Background: two thrusters at the bow of an underwater vehicle stand outboard of its two keels and need a common base.

Requirements, from the middle of the part, x forward and y to port, in mm:
- Rests on the keels, which are plastic bars 30 wide at y ±110. M6 screws come up through them from below.
- Carries a thruster foot at y ±140. Each foot has two M5 threads 14 apart, in line with its motor, and the motors point 30 degrees off fore-and-aft, their forward ends inward.
- Each thruster pushes or pulls 110 N, on a line 97 above the top of this part.
- Has a place for an M4 earthing stud.
- Sea water; every gram counts.
- One per vehicle, 60 a year.

The thrust acts 97 above the plate. Its fore-aft share of 95 N twists the overhang with 9.2 N m, and its sideways share of 55 N bends it with 5.3 N m. In a strip 50 wide and 8 thick that makes about 10 MPa of shear and 10 MPa of bending. Strength doesn't set the thickness, then: the 8 mm gives the M6 keel screws a useful length of thread in the plate itself, so no nuts are needed on top.

It is laser-cut from 6061-T6, drilled and tapped, then hard anodised against the sea. The oxide insulates, so the threads are masked for this, and so is a spot 10 across round the M4 hole on the underside, where the earthing terminal needs bare metal. At 314 long it reaches 17 past the middle of each foot. Between the keels the plate only ties the two sides together, so a slot of 136 x 28 takes out about 79 g there.

The part in build123d (millimetres):

```python
"""Bow outrigger."""

import math
from build123d import *

UP = (0, 0, 1)
DOWN = (0, 0, -1)
BOTH = (1, -1)
PITCH = {3: 0.5, 4: 0.7, 5: 0.8, 6: 1, 8: 1.25}  # ISO 261 coarse
CLEAR = {3: 3.4, 4: 4.5, 5: 5.5, 6: 6.6, 8: 9}  # ISO 273 medium
SINK = {3: 6.8, 4: 9, 5: 11.2, 6: 13.5}  # for ISO 10642 heads
KEEL_Y = 110
KEEL_H = 30
KEEL_Z = 155
KEEL_TOP = KEEL_Z + KEEL_H / 2
STUD_Y = 80
OUTRIGGER_T, OUTRIGGER_W, OUTRIGGER_SCREWS, OUTRIGGER_WINDOW = 8, 50, (-12, 12), (136, 28)
LEVEL_Z = 275
TOE = 30
STERN_PROP = (-308, 144)
BOW_PROP = (197, 181)
MOTOR_Z = (-128, -36)
FOOT_Z = sum(MOTOR_Z) / 2
FOOT_SCREWS = (-7, 7)
FOOT_H = LEVEL_Z - KEEL_TOP - OUTRIGGER_T


def sin(degrees):
    return math.sin(math.radians(degrees))


def cos(degrees):
    return math.cos(math.radians(degrees))


def tan(degrees):
    return math.tan(math.radians(degrees))


def hole(at, along, d, depth, **more):
    """A drilled hole; depth is that of its full diameter."""
    return {"at": Vector(at), "along": Vector(along), "d": d, "depth": depth, **more}


def clear(at, along, m, depth, sunk=False):
    return hole(at, along, CLEAR[m], depth + 1, **({"countersink": SINK[m]} if sunk else {}))


def tapped(at, along, m, depth, pitch=None):
    pitch = pitch or PITCH[m]
    return hole(at, along, round(m - pitch + 0.01, 1), depth + 2 * pitch, tap=m, tap_depth=depth, pitch=pitch)


def drill(holes):
    """Takes the holes out of the part that is being built."""
    tools = []
    for h in holes:
        r, mouth = h["d"] / 2, h.get("tap", h.get("ream", h["d"])) / 2
        sink = h.get("countersink", 0) / 2
        side = [(sink, 0), (mouth, sink - mouth)] if sink else [(mouth, 0)]
        side += [(mouth, h["tap_depth"]), (r, h["tap_depth"]), (r, h["depth"])] if "tap" in h else [(mouth, h["depth"])]
        point = 0 if h.get("angle") == 180 else r / tan(59)
        section = Face(Wire.make_polygon([(x, 0, z) for x, z in [(0, 0), *side, (0, h["depth"] + point)]]))
        tools.append(Plane(h["at"], z_dir=h["along"]) * Solid.revolve(section, 360, Axis.Z))
    add(tools, mode=Mode.SUBTRACT)


def level_thruster(way, side):
    """Both level pairs have their propellers aft; the stern pair is toed in toward the stern, the bow pair toward the bow."""
    x, y = BOW_PROP if way > 0 else STERN_PROP
    return Plane((x, side * y, LEVEL_Z), x_dir=DOWN, z_dir=(-cos(TOE), way * side * sin(TOE), 0))


def foot_spot(thruster, offset=0):
    return thruster.from_local_coords((FOOT_H, 0, FOOT_Z + offset))


OUTRIGGER_X = {way: round(foot_spot(level_thruster(way, 1)).X) for way in BOTH}


def outrigger_holes(way):
    feet = [foot_spot(level_thruster(way, s), z) for s in BOTH for z in FOOT_SCREWS]
    return [*(tapped((x, s * KEEL_Y, 0), UP, 6, OUTRIGGER_T + 2) for s in BOTH for x in OUTRIGGER_SCREWS),
            *(clear((p.X - OUTRIGGER_X[way], p.Y, OUTRIGGER_T), DOWN, 5, OUTRIGGER_T) for p in feet), tapped((0, STUD_Y, 0), UP, 4, OUTRIGGER_T + 2)]


way = 1

with BuildPart() as part:
    with BuildSketch():
        RectangleRounded(OUTRIGGER_W, 2 * round(foot_spot(level_thruster(way, 1)).Y + 17), 8)
        SlotOverall(*OUTRIGGER_WINDOW, rotation=90, mode=Mode.SUBTRACT)
    extrude(amount=OUTRIGGER_T)
    drill(outrigger_holes(way))

result = part.part
```
